A rack rail has a rear bracket that slides along it to suit the rack's depth. While the closed rail is carried, the bracket, which weighs under 3 N, must not slide out by itself. This part has to hold it.

- It sits on the bracket's flat outer face. Distances run from the rear post's seat; the flat begins at 38.
- Two studs with 4 mm shanks and 8.5 mm heads, at 68 and 153, hold it down.
- A fixed steel fin of the rail, 1.2 mm thick, stands 0.5 mm proud of that face through a slot. With the bracket closed it lies from 171 to 179.
- The fin arrives from the far end as the bracket closes.
- A firm pull by hand must free it.
- 100,000 a year, indoors.

Friction on the fin is enough here, so the part is a plain leaf of 0.6 mm hard spring steel, 24 mm wide, stamped, plated and baked. It lies flat from 46 to a knee at 173, then rises 2.2 mm to its end at 178.5. That ramp meets the 0.5 mm fin and climbs it.

The leaf bends from the edge of the stud's head, at 157, to the fin's corner at 171. Lifting it 0.5 mm over 14 mm takes about 50 N and stresses it to some 490 MPa, which is mild for spring steel. At a friction of 0.15 that gives about 8 N, but the lifted leaf slopes up by some 3° toward its end, which pushes the fin outward with nearly 3 N. The fin alone thus resists with about 5 N, still over the bracket's weight, and a hand overcomes it. Play between bracket and rail will take some of that lift, so the grip needs a trial on real parts. The bend has an inside radius of six thicknesses, as hard strip would crack in a tight one.

The part in FreeCAD (millimetres):

```python
"""Tongue. Rides up on the outer rail's depth fin and holds the rear bracket closed while the rail is carried.

y runs from the rear post's seat, z from the side of the chassis; the bracket's outer face lies at z = 11.4 (REAR_TOP).
"""

from math import atan2, cos, sin, tan
import FreeCAD as App
import Part
from FreeCAD import Vector

OUTER_TOP = 9.9
BRACKET_T = 1.2
SLIDE_PLAY = 0.3
STUD_YS = (68, 153)
SHANK_HOLE = 4.1
TONGUE_T, TONGUE_W, TONGUE_Y, TONGUE_KNEE, TONGUE_END, TONGUE_LIFT, TONGUE_R = 0.6, 24, 46, 173, 178.5, 2.2, 5
SLEEVE_TOP = 23.3
REAR_TOP = OUTER_TOP + SLIDE_PLAY + BRACKET_T
TONGUE_Z = REAR_TOP + TONGUE_T / 2

# The bend at the knee: its angle, its inner and outer radius and its centre
angle = atan2(TONGUE_LIFT, TONGUE_END - TONGUE_KNEE)
inner = 6 * TONGUE_T
outer = inner + TONGUE_T
middle = inner + TONGUE_T / 2
bend_y = TONGUE_KNEE - middle * tan(angle / 2)
bend_z = TONGUE_Z + middle


def on_bend(r, a):
    """The point of the bend at radius r, turned by a from its start."""
    return Vector(-TONGUE_W / 2, bend_y + r * sin(a), bend_z - r * cos(a))


def at_end(side):
    """The point at the strip's end, offset by side square to it."""
    return Vector(-TONGUE_W / 2, TONGUE_END - side * sin(angle), TONGUE_Z + TONGUE_LIFT + side * cos(angle))


start_bottom = Vector(-TONGUE_W / 2, TONGUE_Y, REAR_TOP)
start_top = Vector(-TONGUE_W / 2, TONGUE_Y, REAR_TOP + TONGUE_T)
profile = Part.Wire([
    Part.makeLine(start_bottom, on_bend(outer, 0)),
    Part.Arc(on_bend(outer, 0), on_bend(outer, angle / 2), on_bend(outer, angle)).toShape(),
    Part.makeLine(on_bend(outer, angle), at_end(-TONGUE_T / 2)),
    Part.makeLine(at_end(-TONGUE_T / 2), at_end(TONGUE_T / 2)),
    Part.makeLine(at_end(TONGUE_T / 2), on_bend(inner, angle)),
    Part.Arc(on_bend(inner, angle), on_bend(inner, angle / 2), on_bend(inner, 0)).toShape(),
    Part.makeLine(on_bend(inner, 0), start_top),
    Part.makeLine(start_top, start_bottom),
])
strip = Part.Face(profile).extrude(Vector(TONGUE_W, 0, 0))

plan = Part.makeBox(TONGUE_W, TONGUE_END - TONGUE_Y, SLEEVE_TOP, Vector(-TONGUE_W / 2, TONGUE_Y, 0))
plan = plan.makeFillet(TONGUE_R, [e for e in plan.Edges if e.BoundBox.ZLength > SLEEVE_TOP / 2])

rivets = [Part.makeCylinder(SHANK_HOLE / 2, SLEEVE_TOP, Vector(0, y, 0)) for y in STUD_YS]

result = strip.common(plan).cut(rivets)
Part.show(result)
```
